Needles with ISO 80369-7 lock hubs are screwed into this piece at the front of a vaccination syringe, and it also holds the outlet cone on the barrel. All lengths run back from the cone's tip: the taper is 3.96 mm thick there and 4.5 mm at 9 mm, the cone's 9.9 mm flange fills 9 to 12.5 mm, the barrel's M11 × 1 spigot fills 12.5 to 23.5 mm and ends at a 15.2 mm flange, and the standard wants the tip at least 2.1 mm proud of the lock. A blocked needle under a full grip pushes the cone forward with 260 N; wet fingers must be able to undo the joint for washing and boiling, brass is ruled out, and 100,000 are made a year.

The lock thread needs clean, hard flanks that survive daily needle changes, so the nut is turned from 303 stainless bar.

It starts 2.4 mm behind the cone's tip. The lock follows the standard: 8.0 mm at the roots, 7.0 mm at the crests, two starts, 5 mm lead. At 9 mm the bore steps out to 10 mm, and this step clamps the cone's flange against the spigot. The M11 × 1 thread is 12.6 mm deep from behind. The nut ends at 23.2 mm, 0.3 mm short of the barrel's flange, so it tightens on the cone and nowhere else.

Outside it tapers from 10 mm at the tip to a 15.2 mm band, 4.5 mm long, for the fingers. A smooth band would fail the need for wet fingers: the tightened nut takes about 0.3 N m to undo, so at a friction of 0.2 finger and thumb would have to pinch it with about 100 N, more than many hands can. So the band has a straight knurl of 0.8 mm pitch over its whole length: 60 grooves of 90°, 0.35 mm deep, that run out on the taper. Skin pressed into them must climb 45° flanks, which at the same friction of 0.2 holds like a friction of 1.2 / 0.8 = 1.5; if only a third of that is reached, a pinch of 40 N undoes the nut. The thinnest ring, where the thread begins, is 0.8 mm thick with about 29 mm² of section; 260 N gives 9 MPa. Tumbling takes off the burrs.

CAD program (CadQuery, mm):

```python
"""Nose nut."""

from math import radians, tan
import cadquery as cq

FLANGE_D = 15.2
NOSE_THREAD = 11
NOSE_PITCH = 1
LUER_L = 9
LUER_PROUD = 2.4
LOCK_ROOT, LOCK_CREST, LOCK_LEAD, LOCK_STARTS, LOCK_GROOVE, LOCK_FLANK = 8, 7, 5, 2, 1.7, 25
NUT_TIP_D, NUT_BAND, NUT_END, NUT_THREAD_L = 10, 4.5, 23.2, 12.6
NUT_BORE = NOSE_THREAD - NOSE_PITCH
KNURL_GROOVES, KNURL_DEPTH = 60, 0.35  # 0.8 mm pitch

depth = (LOCK_ROOT - LOCK_CREST) / 2 + 0.1
nut = (
    cq.Workplane("XY")
    .polyline([
        (LUER_PROUD, LOCK_CREST / 2), (LUER_PROUD, NUT_TIP_D / 2 - 0.3), (LUER_PROUD + 0.3, NUT_TIP_D / 2),
        (NUT_END - NUT_BAND, FLANGE_D / 2), (NUT_END - 0.3, FLANGE_D / 2), (NUT_END, FLANGE_D / 2 - 0.3),
        (NUT_END, NOSE_THREAD / 2), (NUT_END - NUT_THREAD_L, NOSE_THREAD / 2), (NUT_END - NUT_THREAD_L, NUT_BORE / 2),
        (LUER_L, NUT_BORE / 2), (LUER_L, LOCK_CREST / 2),
    ])
    .close()
    .revolve(360, (0, 0, 0), (1, 0, 0))
)

# two-start lock thread
top = LOCK_GROOVE / 2
bottom = top + depth * tan(radians(LOCK_FLANK))
helix = cq.Wire.makeHelix(LOCK_LEAD, LOCK_LEAD, LOCK_ROOT / 2).moved(cq.Location(cq.Plane.named("YZ")))
turn = (
    cq.Workplane("XY")
    .polyline([
        (-bottom, LOCK_ROOT / 2 - depth), (bottom, LOCK_ROOT / 2 - depth),
        (top, LOCK_ROOT / 2), (-top, LOCK_ROOT / 2),
    ])
    .close()
    .sweep(helix, isFrenet=True)
)
for k in range(-1, 4):
    nut = nut.cut(turn.translate((k * LOCK_LEAD / LOCK_STARTS, 0, 0)))

# straight knurl for wet fingers; its 90 degree grooves run out on the taper
root = FLANGE_D / 2 - KNURL_DEPTH
rise = KNURL_DEPTH + 0.03
groove = (
    cq.Workplane("YZ", origin=(NUT_END - NUT_BAND - 3, 0, 0))
    .polyline([(root, 0), (root + rise, rise), (root + rise, -rise)])
    .close()
    .extrude(NUT_BAND + 4)
)
nut = nut.cut(cq.Compound.makeCompound([
    groove.rotate((0, 0, 0), (1, 0, 0), 360 * (k + 0.5) / KNURL_GROOVES).val() for k in range(KNURL_GROOVES)
]))

result = nut
```
